Three motor leads, each 1.4 mm thick, run side by side along the underside of a drone's arm, and a propeller turns about 9.5 mm below them. They must be held up against the arm, and must come free by hand when a motor is changed. The arm is a bar 10 mm wide and 5.6 mm thick, with 0.7 mm chamfers along its top edges. Each craft has four such places, which makes 80 a year.

Loose leads would end in the propeller, so this is a clip that snaps on from below. PETG is too stiff to stretch right round the arm. I leave the top open and let two jaws hook onto the arm's chamfers.

Each hook has a 45° ramp, set 0.2 mm into the chamfer, so the sprung jaw keeps pulling the clip upward. A light pull cams it off again. To pass the arm, a jaw 0.9 mm thick spreads by 0.7 mm on a 5.4 mm length. That is a strain of about 3 %, which PETG takes now and then but not daily.

The leads lie in a channel 4.4 mm wide and 1.3 mm deep, which pinches them by 0.1 mm. The whole clip hangs only 2.2 mm below the arm. Printed on end, its jaws bend along the layers.

CAD program (CadQuery, mm):

```python
"""Cable mount. Clip that springs round an arm from below, grips its chamfers and carries the motor's leads; origin in the arm's underside, x along the arm."""

import math
import cadquery as cq

CATCH_GRIP, CATCH_LAND = 0.2, 0.4  # a spring hook is drawn so far into the edge that it grips
PAD_T = 5.6
ARM_W = 10
ARM_CHAMFER = 0.7
CLIP_L = 4
CLIP_T = 0.9
CLIP_PLAY = 0.15
CLIP_CATCH = (0.7, 45, 1.7)  # barb, lead-in and length: a stiff clip can't be stretched over the arm, so it is open on top
CLIP_CHANNEL = (4.4, 1.3, 0.6)  # width, depth and flare: it pinches the three leads


def catch(barb, lead, length):
    """Corners of a spring hook, out and up from the edge that it grips: a 45 degree ramp that pulls the piece home, a land and a lead-in."""
    crest = CATCH_GRIP - barb
    land = crest - CATCH_LAND
    return [(-CATCH_GRIP / 2, CATCH_GRIP / 2), (-barb, crest), (-barb, land), ((length + land) * math.tan(math.radians(lead)) - barb, -length)]


way_w, way_h, flare = CLIP_CHANNEL
jaw, edge = ARM_W / 2 + CLIP_PLAY, PAD_T - ARM_CHAMFER
outside = [(way_w / 2 + flare, -way_h - CLIP_T), (way_w / 2 + 2 * flare, -CLIP_T), (jaw + CLIP_T, -CLIP_T), (jaw + CLIP_T, edge + CLIP_CATCH[2])]
hook = [(ARM_W / 2 + x, edge - z) for x, z in catch(*CLIP_CATCH)[::-1]]
inside = [(jaw, edge - CLIP_T), (jaw, 0), (way_w / 2 + flare, 0), (way_w / 2, -way_h)]
half = outside + hook + inside
clip = (
    cq.Workplane("YZ")
    .polyline(half + [(-y, z) for y, z in half[::-1]])
    .close()
    .extrude(CLIP_L / 2, both=True)
)

result = clip
```
